A linear axis has its belt and guides under a fixed cover. The table runs beneath it and reaches round both edges. Heights are from the machine bed, widths from the centre line, lengths from the drive end.

- Body 1,195 mm long. End blocks carry the cover at 80 mm, with M4 threads 16 mm from each end and 44 mm out. Their tops are notched 2 mm deep within 10 mm of the centre.
- Table below: deck at 64.5 mm; bridge up to 77 mm within 37 mm of the centre; belt lugs up to 78.6 mm within 13 mm of the centre.
- Table wings: inner faces 61 mm out. Tools pass at 94 mm.
- A plastic shoe on the table, 10 mm wide with its top at 83.7 mm, can steady the cover.
- The shoe's M3 screws must be reachable from above at 1,062.5 mm.
- Keeps out dropped screws; used indoors.
- 1,500 a year, with other lengths to follow.

Other lengths and one constant section call for an extrusion: aluminium 6063-T6, sawn 0.5 mm short at each end and drilled.

The top is 87 mm above the bed, under the passing tools, and falls 3 mm toward each edge. Skirts 2.5 mm thick come down to 68 mm, 3.5 mm over the table's deck. At 120 mm wide the lid clears each wing by 1 mm.

Held only at its ends it would sag about 0.6 mm (0.013 N/mm over 1,163 mm, with a second moment near 7,300 mm⁴). Two ribs therefore form a 10.6 mm groove for the shoe, whose top is 0.3 mm below the groove's roof. The ribs stop at 79.5 mm, 0.9 mm above the lugs, and sink into the blocks' notches.

Pads 10 mm wide rest on the blocks under the four screws. An 8 mm hole lets a key and an M3 head through to the shoe. A 12 mm self-adhesive polyester dot then closes it against dropped screws.

CAD program (OpenSCAD, mm):

```openscad
// Lid. x runs from the drive end, z from the end blocks' tops, 80 mm above the machine bed; LID_TOP and the sizes ending in _Z count from the bed.

$fn = 96;

LENGTH = 1195;
SEAM = 0.5;  // the lid is sawn this much short at each end
DIE_R = 0.5;  // least corner of an extrusion
LID_W = 120;
LID_TOP = 87;
LID_FLAT = 64;
LID_FALL = 3;
LID_SKIRT_Z = 68;
LID_R = 2;
LID_PANEL = 0.4;  // the flat middle lies this much below the two crests
LID_RAMP = 1.5;
LID_T = 3;
LID_SKIRT_T = 2.5;
LID_SEAT_Z = 80;
LID_PAD_W = 10;
LID_GROOVE_W = 10.6;
LID_RIB_T = 2.5;
LID_RIB_Z = 79.5;
LID_SCREW_X = 16;
LID_SCREW_Y = 44;
LID_SCREW_Z = 85;
LID_SPOT_D = 8.5;
SHOE_ACCESS_D = 8;
STROKE = 950;
HOME_X = (LENGTH - STROKE) / 2;  // the table's middle at the drive end of the stroke
SHOE_PITCH = 20;
CLEAR_M4 = 4.5;
SHOE_ACCESS_X = HOME_X + STROKE - SHOE_PITCH / 2;
eps = 0.01;

function arc(centre, r, from, to) =
    let (n = ceil($fn * (to - from) / 360))
    [for (i = [0:n]) let (a = from + (to - from) * i / n) centre + r * [cos(a), sin(a)]];

module half_section() {
    side = LID_W / 2;
    top = LID_TOP - LID_SEAT_Z;
    skirt = LID_SKIRT_Z - LID_SEAT_Z;
    inner = side - LID_SKIRT_T;
    fall = LID_FALL * (inner - LID_FLAT / 2) / (side - LID_FLAT / 2);
    turn = 90 - atan(LID_FALL / (side - LID_FLAT / 2));  // from the skirt to the sloping top

    polygon(concat(
        [[0, top - LID_T], [LID_FLAT / 2, top - LID_T], [inner, top - LID_T - fall]],
        arc([inner + DIE_R, skirt + DIE_R], DIE_R, 180, 270),
        arc([side - DIE_R, skirt + DIE_R], DIE_R, 270, 360),
        arc([side - LID_R, top - LID_FALL - LID_R * tan(turn / 2)], LID_R, 0, turn),
        [[LID_FLAT / 2, top], [LID_FLAT / 2 - LID_RAMP, top - LID_PANEL], [0, top - LID_PANEL]]
    ));

    // screw pad
    translate([LID_SCREW_Y - LID_PAD_W / 2, 0])
        square([LID_PAD_W, top - LID_T]);

    // groove rib
    translate([LID_GROOVE_W / 2, LID_RIB_Z - LID_SEAT_Z])
        offset(r = DIE_R) offset(delta = -DIE_R)
            square([LID_RIB_T, LID_TOP - LID_T / 2 - LID_RIB_Z]);
}

module lid_section() {
    half_section();
    mirror([1, 0]) half_section();
}

module lid_holes() {
    for (x = [LID_SCREW_X, LENGTH - LID_SCREW_X], s = [-1, 1])
        translate([x, s * LID_SCREW_Y, 0]) {
            // screw seats
            translate([0, 0, LID_SCREW_Z - LID_SEAT_Z])
                cylinder(d = LID_SPOT_D, h = LID_TOP - LID_SCREW_Z);
            // lid screws
            translate([0, 0, -eps])
                cylinder(d = CLEAR_M4, h = LID_SCREW_Z - LID_SEAT_Z + 2 * eps);
        }
    // shoe access
    translate([SHOE_ACCESS_X, 0, LID_TOP - LID_SEAT_Z - LID_T - eps])
        cylinder(d = SHOE_ACCESS_D, h = LID_T + 2 * eps);
}

difference() {
    translate([SEAM, 0, 0])
        rotate([90, 0, 90])
            linear_extrude(height = LENGTH - 2 * SEAM)
                lid_section();
    lid_holes();
}
```
